The landing skids of our drone are aluminium tubes, 18 mm outside and 15 mm inside, cut square. A soft foam sleeve, 36 mm in diameter, ends flush with the tube's end.

Please design an end piece that keeps mud and water out of the tube, protects the foam's edge when the skid slides over stubble, and has no corner that could catch. It should go on by hand and stay on through knocks and vibration, but come off when the foam is renewed. The inside of the tube is clear for at least 100 mm. Sun, fertiliser and daily hosing are normal. There are four on each aircraft, 16,000 a year.

Rubber can seal, grip and cushion in one piece, so this is a single EPDM pressing with no fastener.

The head is 36 mm across, like the foam, and covers its cut edge. It is 8 mm high, and its outer edge is rounded at 7.5 mm, so it slides over stubble like a dome.

A spigot 15.7 mm in diameter goes into the 15 mm tube: 0.35 mm of squeeze a side holds and seals it. It is 15 mm long, and the last 2 mm taper so that it starts easily. The spigot is hollow, with a wall of a little over 3 mm. That lets it shrink as it is pushed in, where a solid one would be much stiffer. The mould parts at the shoulder between head and spigot, and needs no slides.

The model, in build123d:

```python
"""Skid plug."""

from build123d import *

LEG_D = 18
SKID_WALL = 1.5
FOAM_D = 36
END_PLUG_H = 8


def turned(profile):
    """A solid of revolution about z, from (radius, height) corners."""
    return Solid.revolve(Face(Wire.make_polygon([(r, 0, z) for r, z in profile])), 360, Axis.Z)


bore = LEG_D - 2 * SKID_WALL
with BuildPart() as plug:
    Cylinder(FOAM_D / 2, END_PLUG_H, align=(Align.CENTER, Align.CENTER, Align.MIN))
    fillet(plug.edges().sort_by(Axis.Z)[-1], END_PLUG_H - 0.5)
    add(turned([(bore / 2 - 3, 0), (bore / 2 + 0.35, 0), (bore / 2 + 0.35, -13), (bore / 2 - 1, -15), (bore / 2 - 2.7, -15)]))

result = plug.part
```
